Under the nose of a water-landing drone hang a forward camera and a downward rangefinder, and they need a common mount. Let x run forward from the hull's flat nose face and z up from the arms' axis. The face has M4 threads at y = ±19, z = −16 and −30; its lower corner, at z = −50, is rounded to a radius of 40 mm, so that it is flat only down to z = −25.5. From there the hull curves into a slope, reaching −100 at x = −98. The camera is 44 × 40 × 32 mm and 60 g, the rangefinder 22 × 36 × 18 mm with two 15 mm lenses below; each hangs from two M3 screws 26 mm apart across the aircraft. The beams must clear a tube whose front edge lies at x = −13 by at least 20 mm. Cables need a point for lashing. Expect spray, dips in the sea and a 50 N knock at the tip; 20 a year.

Pad, web, shelf and lashing eye point in different directions, so one powder-printed PA12 piece replaces a bracket of several parts and can't rust.

The shelf is 40 mm wide and 5 thick, with its underside at z = −100, below the hull's slope. The camera's screws lie at x = 68 and the rangefinder's at x = 20. That puts the nearest lens edge at 12.5, about 25 mm ahead of the tube, and leaves 15 mm between the two cases.

A 14 mm web with a triangular window joins the shelf to a 56 mm wide pad, and passes between the pad's screw heads. It supports the shelf to x = 52. The last 42 mm are free, and a 50 N knock there gives 2.1 N m on 40 × 5 mm, or 13 MPa, well within what nylon takes. The lashing eye hangs under the rear end.

The pad reaches down to z = −38, but the face rounds away from z = −25.5. A flat back would leave a gap of 0.25 mm at the lower screws and 2 mm at the pad's lower edge. So the back is filled out there to the hull's 40 mm round, and the pad grows from 5 mm thick to 7 at its lower edge. The hull's threads are brass inserts, 5 mm across and level with the flat face, so the lower two stand up to 0.6 mm out of the round. The filling is bored to 6 mm to clear them.

The model, in build123d:

```python
"""Camera boom. x runs forward from the hull's middle, so the nose face lies at x = 268; z counts from the arms' axis."""

from build123d import *

UP = (Align.CENTER, Align.CENTER, Align.MIN)
CLEAR = {3: 3.4, 4: 4.5, 5: 5.5, 6: 6.6}  # clearance holes
SPINE_L = 536
PAD_Y, NOSE_ZS, TAIL_ZS, PAD_W, PAD_T = 19, (-16, -30), (-16, -48), 56, 5  # the pad and its screws; TAIL_ZS belongs to another part and shapes nothing here
FACE_END, FACE_ROUND = -25.5, 40  # the hull's face is flat down to this height, and rounds away below it
INSERT_ROOM = 6  # round the hull's lower inserts, which stand out of that round
BOOM_Z, BOOM_T, BOOM_W, BOOM_WEB, BOOM_FROM, BOOM_TO = -100, 5, 40, 14, 224, 362
CAMERA_SCREW = 13
NOSE_CAMERA_X = 336
RANGER_X = 288
BOOM_EYE = ((226, 0), (260, 0), (260, -12), (234, -34), (226, -34))


def facing(point, way):
    """The place at a point whose z points that way."""
    return Plane(point, z_dir=way).location


def boss(points, way, d, length, mode=Mode.ADD):
    with Locations(*[facing(p, way) for p in points]):
        Cylinder(d / 2, length, align=UP, mode=mode)


def bore(points, way, d, depth):
    boss(points, way, d, depth, Mode.SUBTRACT)


NOSE_SCREWS, TAIL_SCREWS = [[(y, z) for y in (-PAD_Y, PAD_Y) for z in heights] for heights in (NOSE_ZS, TAIL_ZS)]

root, deck = SPINE_L / 2, BOOM_Z + BOOM_T
pad_foot, pad_top = NOSE_ZS[1] - 8, NOSE_ZS[0] + 8
pad_heel = root - FACE_ROUND + (FACE_ROUND ** 2 - (FACE_END - pad_foot) ** 2) ** 0.5  # x of the hull's round at the pad's lower edge
with BuildPart() as boom:
    with BuildSketch(Plane.XY.offset(BOOM_Z)):
        with Locations(((BOOM_FROM + BOOM_TO) / 2, 0)):
            RectangleRounded(BOOM_TO - BOOM_FROM, BOOM_W, 8)
    extrude(amount=BOOM_T)
    with BuildSketch(Plane.XZ):  # pad; its back follows the hull's face and round
        with BuildLine():
            Polyline((pad_heel, pad_foot), (root + PAD_T, pad_foot), (root + PAD_T, pad_top), (root, pad_top), (root, FACE_END))
            TangentArc((root, FACE_END), (pad_heel, pad_foot), tangent=(0, -1))
        make_face()
    extrude(amount=PAD_W / 2, both=True)
    with BuildSketch(Plane.XZ):
        Polygon((root + 1, NOSE_ZS[0] + 8), (root + 1, -60), (root - 12, deck), (root + 52, deck), (root + 12, NOSE_ZS[0] + 8), align=None)
        Polygon((root + 12, -48), (root + 4, deck + 7), (root + 34, deck + 7), align=None, mode=Mode.SUBTRACT)
    extrude(amount=BOOM_WEB / 2, both=True)
    with BuildSketch(Plane.XZ) as eye:  # lashing eye
        Polygon(*[(x, BOOM_Z + z) for x, z in BOOM_EYE[::-1]], align=None)
        offset(eye.sketch, -5, mode=Mode.SUBTRACT)
    extrude(amount=4, both=True)
    bore([(root, y, z) for y, z in NOSE_SCREWS], (1, 0, 0), CLEAR[4], PAD_T)
    bore([(root, y, NOSE_ZS[1]) for y in (-PAD_Y, PAD_Y)], (-1, 0, 0), INSERT_ROOM, PAD_T)  # through the filling only
    bore([(x, s * CAMERA_SCREW, BOOM_Z) for x in (NOSE_CAMERA_X, RANGER_X) for s in (-1, 1)], (0, 0, 1), CLEAR[3], BOOM_T)

result = boom.part
```
